Two of these join the side plates of a small drive carrier, front and rear, and hold the bushes on which it rocks; 240 are needed a year. Measure x from the carrier's centre line, y from its middle and z from the floor. The side plates are 8 mm thick, with inner faces at x = ±79, and run from z = 26 to 135. The bronze bush is 22 mm outside with a 15 mm long seat and a 1.5 mm flange outward, on the axis x = 0, z = 100; front and rear bush must be in line. Motors reach out to y = 130, and the yoke's ear begins at y = 150. At the front, two sensor brackets are held by M5 screws at x = ±60, z = 76. Each bush carries up to 700 N across and 640 N along its axis.

Between motor and yoke there are 20 mm, of which the bush's flange takes 1.5. A bar 16 mm thick fits, and gives the bush its full seat. I mill it from bright flat S235 to 158 × 90 mm; the load is small, about 2 MPa in the bush's seat.

What matters is that the two bushes line up, and screws in clearance holes can't ensure that. Each end face therefore has two M8 threads that clamp, and two 6 mm dowel holes, 74 mm apart, that locate. The dowel holes are reamed through the side plates with the carrier screwed together on a mandrel through both bores. After that the four pieces stay a set.

The bush's bore has a 0.5 mm chamfer for pressing in. The M5 threads for the sensor brackets are in every piece, though only the front one uses them, so there is just one part to make and stock.

The part in FreeCAD (millimetres):

```python
"""Carrier end."""

import FreeCAD as App
import Part
from FreeCAD import Vector

PITCH = {3: 0.5, 4: 0.7, 5: 0.8, 6: 1, 8: 1.25, 12: 1.75, 16: 2}
LEAD_IN = 0.5
WHEEL_D = 150
AXLE_Z = WHEEL_D / 2
CARRIER_X = 79
CARRIER_SIDE = 8
CARRIER_OUT = CARRIER_X + CARRIER_SIDE
END = 16
END_H = 90
END_SCREW_Z = (55, 95)
DOWEL_Z = (38, 112)
DOWEL = (6, 16)
TAPE_X = 60
TAPE_SCREW_Z = 76
ROCKER_Z = 100
ROCKER_BUSH = 22
X = Vector(1, 0, 0)


def make_carrier_end():
    """Dowelled to the sides, which keeps the two rocker bushes in line.

    Drawn lying down: x is the carrier's x, y is the height above z = 75, and z points outward from the bar's inner face at y = 132.
    """
    bar = Part.makeBox(2 * CARRIER_X, END_H, END, Vector(-CARRIER_X, -END_H / 2, 0))
    rocker_y = ROCKER_Z - AXLE_Z
    holes = [
        Part.makeCylinder(ROCKER_BUSH / 2, END, Vector(0, rocker_y, 0)),
        Part.makeCone(ROCKER_BUSH / 2, ROCKER_BUSH / 2 + LEAD_IN, LEAD_IN, Vector(0, rocker_y, END - LEAD_IN)),
    ]
    for x in (-TAPE_X, TAPE_X):
        holes.append(Part.makeCylinder(2.5, END, Vector(x, TAPE_SCREW_Z - AXLE_Z, 0)))
    for way in (-1, 1):
        outward, inward = X * way, X * -way
        for z in END_SCREW_Z:
            point = Vector(way * CARRIER_X, z - AXLE_Z, END / 2)
            holes.append(Part.makeCylinder(8 / 2, 16, point, inward))
            holes.append(Part.makeCylinder((8 - PITCH[8]) / 2, 19, point, inward))
        for z in DOWEL_Z:
            point = Vector(way * (CARRIER_OUT - DOWEL[1] - 1), z - AXLE_Z, END / 2)
            holes.append(Part.makeCylinder(DOWEL[0] / 2, DOWEL[1], point, outward))
            holes.append(Part.makeCone(DOWEL[0] / 2, 0, 0.3 * DOWEL[0], point, inward))
    for hole in holes:
        bar = bar.cut(hole)
    return bar.removeSplitter()


result = make_carrier_end()
Part.show(result)
```
